A cross frame in a drone's body, between the fuel bay ahead and the ignition bay behind.

- Datum, mm: x to the left from the centre plane, y aft, z up from the ground. Front face at y 268.
- Body skin inside: about 265 wide at z 393, from z 269 to 441. A joint strip 24 wide and 0.5 thick runs under the crown.
- Floor ahead: two tongues, 20 x 4, at x ±70, z 286.
- Side walls ahead: upright tongues, 4 x 20, at x ±108, z 322 and 378.
- Engine beams behind: the same tongues at x ±36, z 322 and 372. All tongues reach 4 mm in.
- The beams push forward with 55 N each.
- A fuel hose at (18, 400) and leads at (18, 330) and (-14, 333) pass in grommets for 9 mm holes.
- Must keep petrol vapour from the ignition. 40 a year.

Vapour has to stay ahead of this frame, so it is a full plate with no lightening windows. The ways through it are three 9 mm holes, each with its grommet, and the slots, which the glued tongues fill. The lead at (18, 330) is three separate 1.3 mm wires, which leave 3 mm² of their grommet's 3 mm bore open, so fuel-proof sealant must fill that bore round them before the tank is filled.

I cut it by laser from 4 mm aircraft plywood and varnish it against fuel and damp. Four millimetres matches the tongues, which end flush. Slots are 0.2 mm longer than the tongues, for glue.

The beams push between the side walls, so the plate bends: 55 N x 72 mm = 4 N m. Through the beam slots about 130 mm of height remains, which gives 11 MPa, low for plywood.

The outline follows the skin with a 0.12 mm glue line, and is drawn to the smaller of the frame's two faces because the body narrows aft. A notch 25 mm wide and 0.5 mm deep clears the strip at the crown. The keel has the same notch but no strip there, so glue must fill it to keep the vapour out.

The part in build123d (millimetres):

```python
"""Rear frame, drawn flat: X is the brief's x, Y its height z, and Z points forward from the rear face, which lies at y 272."""

import math
from bisect import bisect
from build123d import *

BOND = 0.12  # glue line between a skin and what it covers
SLIP = 0.2  # play on the diameter of glued and sliding seats
DRAFT = 1.5
PLY = 4
TENON = 20
POD = [(-904, 4, 319, 323, 327, 0.5, 0.5, 0.35),
       (-890, 27, 308, 323, 351, 0.48, 0.48, 0.35),
       (-865, 57, 293, 324, 388, 0.5, 0.5, 0.3),
       (-820, 92, 272, 326, 430, 0.54, 0.52, 0.22),
       (-750, 121, 256, 329, 471, 0.6, 0.55, 0.12),
       (-650, 140, 251, 333, 497, 0.66, 0.57, 0.02),
       (-520, 150, 256, 338, 499, 0.74, 0.6, 0),
       (-370, 151, 265, 350, 474, 0.82, 0.62, 0),
       (-220, 151, 268, 368, 458, 0.88, 0.6, 0),
       (0, 150, 268, 396, 454, 0.91, 0.6, 0),
       (180, 148, 268, 402, 447, 0.91, 0.55, 0),
       (300, 127, 268, 390, 440, 0.85, 0.53, 0),
       (390, 88, 270, 358, 430, 0.7, 0.55, 0),
       (400, 82, 271, 356, 428, 0.68, 0.55, 0)]
POD_WALL = 1.05
STRIP = (24, 0.5)
SPINE_STRIP = (-232, 383)
REAR_FRAME = 268
FLOOR_Z = 284
REAR_TENONS = (-70, 70)
WALL_X = 108
WALL_TENONS = (322, 378)
BEARER_X = 36
BEARER_TENONS = (322, 372)
LEAD_HOLE = 9
REAR_HOLES = {"fuel": (18, 400), "throttle": (18, 330), "ignition": (-14, 333)}


def tan(degrees):
    return math.tan(math.radians(degrees))


def row_at(rows, s):
    """A row between the given ones, on curves that pass through them and never overshoot."""
    k = min(max(bisect([r[0] for r in rows], s) - 1, 0), len(rows) - 2)
    rate = lambda i: [(v - u) / (rows[i + 1][0] - rows[i][0]) for u, v in zip(rows[i], rows[i + 1])]
    slope = lambda i: [2 * p * q / (p + q) if p * q > 0 else 0 for p, q in zip(rate(max(i - 1, 0)), rate(min(i, len(rows) - 2)))]
    h = rows[k + 1][0] - rows[k][0]
    t = (s - rows[k][0]) / h
    return [(1 + 2 * t) * (1 - t) ** 2 * a + t * (1 - t) ** 2 * h * p + t * t * (3 - 2 * t) * b + t * t * (t - 1) * h * q
            for a, b, p, q in zip(rows[k], rows[k + 1], slope(k), slope(k + 1))]


def hull_row(rows, y, wall):
    """The row at y, a wall further in."""
    row, ahead = row_at(rows, y), row_at(rows, y + 0.01)
    for i, way in ((1, -1), (2, 1), (4, -1)):
        row[i] += way * wall * math.hypot(1, (ahead[i] - row[i]) / 0.01)
    return row


def quarter(row, upper, keel):
    """Poles (x, z) of a quarter of a hull's section, from its widest line to its crown or keel."""
    _, w, low, mid, high, k_low, k_high, chine = row
    z, k = (high, k_high) if upper else (low, k_low)
    h = z - mid
    return [(w, mid), (w - chine * k * min(abs(h), 1.2 * w), mid + k * h), (k * w, z - math.copysign(k * w * tan(keel), h)), (0, z)]


def hull_edges(row, keel, spot):
    return [Edge.make_bezier(*[spot(side * x, z) for x, z in quarter(row, upper, keel)]) for upper in (True, False) for side in (1, -1)]


def hull_face(rows, y, thick, wall, keel=0):
    """The largest flat frame (x, z) that fits inside a hull from y to y + thick."""
    a, b = hull_row(rows, y, wall), hull_row(rows, y + thick, wall)
    row = [y, min(a[1], b[1]), max(a[2], b[2]), (a[3] + b[3]) / 2, min(a[4], b[4]), min(a[5], b[5]), min(a[6], b[6]), max(a[7], b[7])]
    return Face(Wire(hull_edges(row, keel, lambda x, z: (x, z, 0))))


def pairs(x, heights, length=TENON):
    return [(side * x, z, length) for side in (1, -1) for z in heights]


y = REAR_FRAME
tenons = REAR_TENONS
windows = ()
mortises = pairs(WALL_X, WALL_TENONS) + pairs(BEARER_X, BEARER_TENONS)
holes = [(*at, LEAD_HOLE) for at in REAR_HOLES.values()]
top = None
thick = PLY
bond = BOND

with BuildPart() as part:
    with BuildSketch():
        add(hull_face(POD, y, thick, POD_WALL + bond, DRAFT))
        if y < SPINE_STRIP[1]:
            with BuildSketch(mode=Mode.PRIVATE) as notches:
                Rectangle(STRIP[0] + 1, 600, align=(Align.CENTER, Align.MIN))
                add(hull_face(POD, y, thick, POD_WALL + bond + STRIP[1], DRAFT), mode=Mode.SUBTRACT)
            add(notches.sketch, mode=Mode.SUBTRACT)
        if top:
            split(bisect_by=Plane.XZ.offset(-top), keep=Keep.TOP)
        for x in tenons:
            with Locations((x, FLOOR_Z + PLY / 2)):
                Rectangle(TENON + SLIP, PLY + SLIP, mode=Mode.SUBTRACT)
        for x, z, high in mortises:
            with Locations((x, z)):
                Rectangle(PLY + 2 * bond, high + SLIP, mode=Mode.SUBTRACT)
        for x, z, wide, high in windows:
            with Locations((x, z)):
                RectangleRounded(wide, high, min(wide / 2 - 1, high / 2 - 1, 12), mode=Mode.SUBTRACT)
        for x, z, d in holes:
            with Locations((x, z)):
                Circle(d / 2, mode=Mode.SUBTRACT)
    extrude(amount=thick, dir=(0, 0, 1))

result = part.part
```
